A control desk stands on a single post, and this plate spreads the desk's load into it. Datum is the point where the post's axis meets the plate's underside. The post ends in a collar, 60.3 mm outside with a 5 mm wall, cut off so that the plate leans 20 degrees toward the operator. The plate lies in a sheet tray with clear room of 193 mm to either side, 157 mm forward, 86 mm back and 20 mm in height. It is welded to the tray's 2 mm floor, where a 72 mm hole lets the collar through. An 8 mm lead comes up through the collar into the desk. The worst load is an operator leaning on the keyboard shelf with 300 N, 330 mm in front of the post. 120 a year are needed.

All of the desk's tipping load, 300 N x 330 mm = 99 N·m, arrives at a ring only 60 mm across, so thickness matters more than area. The plate bends hardest at the collar's edge, where a stiff ring of radius r that tips in a wide plate gives 3M / (π r t²). In 6 mm S235 that is 3 x 99,000 / (π x 30 x 6²) = 88 MPa. In 3 mm it would be 350 MPa, well over the yield of 235, beside a weld.

The plate nearly fills the tray, 378 x 235 mm with 6 mm corners, and leaves 4 mm all round, so the load reaches the tray's floor close to its walls.

A 40 mm hole over the post lets the lead and its plug through. It is smaller than the collar's 50 mm bore, so the collar's end lies on solid metal all round and can be welded from outside. Laser cutting finishes it; nothing is folded.

CAD program (build123d, mm):

```python
"""Desk plate."""

import math
from functools import cache
from build123d import *

SKIN = 2
DESK_PLATE_T = 6
POST_X = 170
DESK_AT = (66, 1079)
DESK_TILT = 20
DESK_W = 410
DESK_L = 267
DESK_H = 55
PAN_H = 22
CUT = Mode.SUBTRACT
WAYS = {"+X": (1, 0, 0), "-X": (-1, 0, 0), "+Y": (0, 1, 0), "-Y": (0, -1, 0), "+Z": (0, 0, 1), "-Z": (0, 0, -1)}


def pull(sketch, axis, span, mode=Mode.ADD):
    """Extrudes a sketch along an axis. Its coordinates are (y, z) along X, (x, z) along Y and (x, y) along Z."""
    low, high = sorted(span)
    plane = {"X": Plane.YZ.offset(low), "Y": Plane.XZ.offset(-low), "Z": Plane.XY.offset(low)}[axis]
    extrude(plane * sketch, amount=high - low, dir=WAYS["+" + axis], mode=mode)


def rounds(axis, span, d, centres=((0, 0),), mode=Mode.ADD):
    with BuildSketch() as sketch:
        with Locations(*centres):
            Circle(d / 2)
    pull(sketch.sketch, axis, span, mode)


def pads(axis, span, width, height, radius, centres=((0, 0),), mode=Mode.ADD):
    with BuildSketch() as sketch:
        with Locations(*centres):
            RectangleRounded(width, height, radius) if radius else Rectangle(width, height)
    pull(sketch.sketch, axis, span, mode)


DESK = Pos(POST_X, *DESK_AT) * Rot(DESK_TILT, 0, 0)
PAN_Z = DESK_AT[1] - (DESK_H + PAN_H - SKIN + DESK_AT[0] * math.sin(math.radians(DESK_TILT))) / math.cos(math.radians(DESK_TILT))
OVER_POST = (0, (DESK.inverse() * Pos(POST_X, 0, PAN_Z)).position.Y)


@cache
def make_desk_plate():
    """Carries the desk on the collar.

    The origin is the middle of the desk's top rear edge, with z square to the plate and -y toward the operator.
    The brief's datum lies at (0, -97.5, -75).
    """
    span = (SKIN - DESK_H - PAN_H, SKIN + DESK_PLATE_T - DESK_H - PAN_H)
    with BuildPart() as plate:
        pads("Z", span, DESK_W - 32, DESK_L - 32, 6, [(0, -DESK_L / 2)])
        rounds("Z", span, 40, [OVER_POST], CUT)
    return plate.part


result = make_desk_plate()
```
